A gloved hand must lock and free each arm of a field drone without tools, using a ring that stays on the arm. Measured outboard from the shoulder of the body's socket, an M44 × 1.5 outside thread runs from 2.5 to 13 mm. An O-ring, 44.5 mm over its outside, lies in the groove before it and should keep the ring from shaking loose. The arm's flange, 41.5 mm across and 2.5 mm thick, rests on the socket's end at 13 mm, with a 38 mm tube beyond it. The joint carries 28 N m from the rotor's thrust and works in rain and grit. We need 720 a year.

The ring has to pull a flange against a threaded end, so it is a cap nut with a hole for the tube, turned from 6061-T6 tube and anodised against galling.

If the collar alone held the joint shut, 28 N m about the flange's edge would ask for 28 / 0.021 = 1.3 kN. A 3 mm lip takes that on the 1.4 mm of flange showing round its 38.6 mm hole, at about 7 MPa on average. The thread engages over 10.5 mm, which is seven turns. A 44.4 mm relief behind it clears the flange.

The first 2.2 mm is a plain skirt that squeezes the O-ring and gives the drag. Outside it is 50 mm across with 20 flutes, 0.8 mm deep, for grip. They leave 2.2 mm of wall over the thread and stop 4.2 mm short of the skirt's end.

CAD program (CadQuery, mm):

```python
"""Collar. z = 0 is the skirt's end, 0.3 mm outboard of the socket's shoulder, and z points outboard.
STUB_END, COLLAR_FROM and COLLAR_TO are measured along the arm from the middle of the aircraft, where the shoulder lies at 361.5; SOCKET_NOSE is measured from STUB_END."""

import cadquery as cq

STUB_END = 360
THREAD_D = 44
SOCKET_NOSE = 14.5
SPIGOT_FLANGE = 2.5
SPIGOT_AT = STUB_END + SOCKET_NOSE
COLLAR_D, COLLAR_FROM, COLLAR_TO, FLUTES, FLUTE_D, FLUTE_DEEP, FLUTE_L = 50, 361.8, 380, 20, 5, 0.8, 14
TUBE_D = 38
TUBE_FROM = SPIGOT_AT + SPIGOT_FLANGE

COLLAR_L, COLLAR_LIP, COLLAR_RELIEF = COLLAR_TO - COLLAR_FROM, TUBE_FROM - COLLAR_FROM, SPIGOT_AT - COLLAR_FROM

body = (
    cq.Workplane("XZ")
    .polyline([
        (THREAD_D / 2, 0.5),
        (THREAD_D / 2 + 0.5, 0),
        (COLLAR_D / 2 - 0.5, 0),
        (COLLAR_D / 2, 0.5),
        (COLLAR_D / 2, COLLAR_L - 1),
        (COLLAR_D / 2 - 1, COLLAR_L),
        ((TUBE_D + 0.6) / 2, COLLAR_L),
        ((TUBE_D + 0.6) / 2, COLLAR_LIP),
        ((THREAD_D + 0.4) / 2, COLLAR_LIP),
        ((THREAD_D + 0.4) / 2, COLLAR_RELIEF),
        (THREAD_D / 2, COLLAR_RELIEF),
    ])
    .close()
    .revolve(360, (0, 0, 0), (0, 1, 0))
)

flutes = (
    cq.Workplane("XY")
    .workplane(offset=COLLAR_L)
    .polarArray((COLLAR_D + FLUTE_D) / 2 - FLUTE_DEEP, 0, 360, FLUTES)
    .circle(FLUTE_D / 2)
    .extrude(-FLUTE_L)
)

result = body.cut(flutes)
```
